Inside a nodding robot head, one piece must carry everything. Datum: the tilt axis at the robot's centre plane; x forward, y left, z up.

- Two legs hold it from below at z 64: M3 at x -8 and 18, y 65 and 107. Leads rise between them at (7, 86).
- A 0.7 kg camera stands at z 66, with a 1/4-20 thread at (52, -10).
- A camera bracket hangs below: M3 at (4, -42) and (4, -14).
- Ear servos point back at y -85 and 70, z 85; 16 mm outputs, M2 mounts 7.5 mm outboard and 22.5 mm inboard of each output, 8 mm above and below it.
- A circuit board is upright at y -8, z 98; holes 92 x 40 mm.
- Two 40 mm loudspeakers face up at (8, 2) and (8, 48), z 152; holes 33 mm square.
- The head's rear wall lies at x -25: M3 at (y, z) -118, 80; -118, 108; 92, 108; 25, 132.

The head weighs 2.1 kg, centred up to 100 mm right of the legs. Five a year.

The neighbours want three faces: a level one for the camera, an upright one for servos, board and rear wall, and a level one for the loudspeakers. One 2 mm aluminium sheet, laser cut and folded twice, gives all three, and the holes keep their places without assembly.

The legs stand far off centre. If the shelf alone carried the head, 21 N x 100 mm over 93 x 4 / 6 = 62 mm3 would give 34 MPa. That is bearable, but a flat shelf would also be springy, and the upright back, up to 84 mm high, stiffens it.

Two millimetres is too thin for good threads, so nuts and board standoffs are clinched in. The M3 nuts and the standoffs share one 4.2 mm hole size. The ear servos' outputs pass through 16.6 mm holes in the back. A 22 x 30 mm window with round corners lets the leads up between the legs. The loudspeaker shelf is only a tab 96 mm wide, enough for the two speakers.

CAD program (build123d, mm):

```python
"""Head carrier. A shelf for the Kinect, a back for the ear servos and the board, and a top for the loudspeakers."""

from build123d import *

SIDES = (-1, 1)  # right, left
FAR = 900  # longer than any piece
CLEAR = {2: 2.4, 3: 3.4, 4: 4.5, 5: 5.5, 8: 9}  # clearance holes; a tapped hole is drawn at its major diameter
STANDOFF_D = 4.2  # self-clinching standoff M3
CLINCH = {3: (4.2, 6.3, 1.5), 4: (5.4, 7.9, 2), 5: (6.4, 8.7, 2)}  # self-clinching nuts: hole, body, height
MAST_Y = 86
WEB_SCREWS = [(x, MAST_Y + s * 21) for x in (-8, 18) for s in SIDES]
WEB_WINDOW_X, WEB_WINDOW = 7, (22, 30, 6)  # cable way
HEAD_Y = (-143, 123)
HUMP_R = 98
HUMP_Y = HEAD_Y[1] - HUMP_R
BACK_X = -28
PLATE_T = 3
KINECT_Y = -10
SHELF_Z = 66
KINECT_SCREW_X = 52
CHIN_Y = -28
CHIN_FEET = 14
CARRIER_T, CARRIER_TOP = 2, 150
CARRIER_SCREWS = ((-118, 80), (-118, 108), (92, 108), (HUMP_Y, 132))
SPEAKER_AT = [(8, HUMP_Y + s * 23) for s in SIDES]
SPEAKER_PITCH = 33
SPEAKER_CUT = 37
HEAD_BOARD_AT = (-8, 98)
HEAD_HOLES = (92, 40)
EAR_HORN = (16, 3)
EAR_SERVO_HOLES = [(x, s * 8) for x in (7.5, -22.5) for s in SIDES]
EAR_AXES = {-1: (-85, 85), 1: (70, 85)}


def at(point, way=(0, 0, 1), x_dir=None):
    """A place whose z points along way."""
    return Plane(origin=point, x_dir=x_dir, z_dir=way).location


def across(x):
    """The upright plane at x, with y and z as its axes."""
    return Plane.YZ.offset(x)


def outline(points, radii=()):
    """A polygon; radii lists (corner's number, radius)."""
    turn = sum(a[0] * b[1] - b[0] * a[1] for a, b in zip(points, [*points[1:], points[0]]))
    with BuildSketch() as shape:
        Polygon(*(points if turn > 0 else points[::-1]), align=None)
        for corner, radius in radii:
            fillet(shape.vertices().sort_by_distance((*points[corner], 0))[0], radius)
    return shape.sketch


def folded(points, t, radius=None):
    """The section of a folded sheet: one face runs through points, and the sheet lies to their left. The inner radius is t, unless given."""
    radius, spots = radius or t, [Vector(*p) for p in points]
    ways = [(b - a).normalized() for a, b in zip(spots, spots[1:])]
    lefts = [Vector(-w.Y, w.X) for w in ways]
    shifts = [lefts[0], *((a + b) / (1 + a.dot(b)) for a, b in zip(lefts, lefts[1:])), lefts[-1]]
    other = [((p + t * n).X, (p + t * n).Y) for p, n in zip(spots, shifts)]
    radii = []
    for k, (a, b) in enumerate(zip(ways, ways[1:]), 1):
        turns_left = a.cross(b).Z > 0
        radii += [(k, radius + t * turns_left), (2 * len(points) - 1 - k, radius + t * (not turns_left))]
    return outline([*points, *other[::-1]], radii)


CARRIER_X = BACK_X + PLATE_T + CARRIER_T  # the inside of the carrier's back
EAR_SERVOS = {s: at((CARRIER_X, *EAR_AXES[s]), (-1, 0, 0), (0, s, 0)) for s in SIDES}
CHIN_SCREWS = [(4, CHIN_Y + s * CHIN_FEET) for s in SIDES]

with BuildPart() as carrier:
    with BuildSketch(Plane.XZ):
        add(folded([(70, SHELF_Z), (CARRIER_X, SHELF_Z), (CARRIER_X, CARRIER_TOP), (34, CARRIER_TOP)], CARRIER_T))
    extrude(amount=FAR / 4, both=True)
    with BuildSketch(Plane.YZ):
        tab = [HUMP_Y + s * 48 for s in SIDES]
        add(outline([(-126, 0), (116, 0), (116, 74), (104, 86), (104, 116), (tab[1], 126), (tab[1], FAR), (tab[0], FAR), (tab[0], 126), (-70, 124), (-126, 115)]))
    extrude(amount=FAR, both=True, mode=Mode.INTERSECT)
    with BuildSketch(Plane.XY.offset(SHELF_Z)):
        with Locations((KINECT_SCREW_X, KINECT_Y)):
            Circle(6.8 / 2)  # 1/4-20 camera screw
        with Locations(*WEB_SCREWS, *CHIN_SCREWS):
            Circle(CLINCH[3][0] / 2)
        with Locations((WEB_WINDOW_X, MAST_Y)):
            RectangleRounded(*WEB_WINDOW)
    extrude(amount=-CARRIER_T, mode=Mode.SUBTRACT)
    with BuildSketch(Plane.XY.offset(CARRIER_TOP)), Locations(*SPEAKER_AT):
        Circle(SPEAKER_CUT / 2)
        with GridLocations(SPEAKER_PITCH, SPEAKER_PITCH, 2, 2):
            Circle(CLINCH[3][0] / 2)
    extrude(amount=CARRIER_T, mode=Mode.SUBTRACT)
    with Locations(across(CARRIER_X)):
        with Locations(*CARRIER_SCREWS):
            Hole(CLINCH[3][0] / 2, depth=CARRIER_T)
        with Locations(HEAD_BOARD_AT), GridLocations(*HEAD_HOLES, 2, 2):
            Hole(STANDOFF_D / 2, depth=CARRIER_T)
    with Locations(*EAR_SERVOS.values()):
        Hole(EAR_HORN[0] / 2 + 0.3, depth=CARRIER_T)
        with Locations(*EAR_SERVO_HOLES):
            Hole(CLEAR[2] / 2, depth=CARRIER_T)

result = carrier.part
```
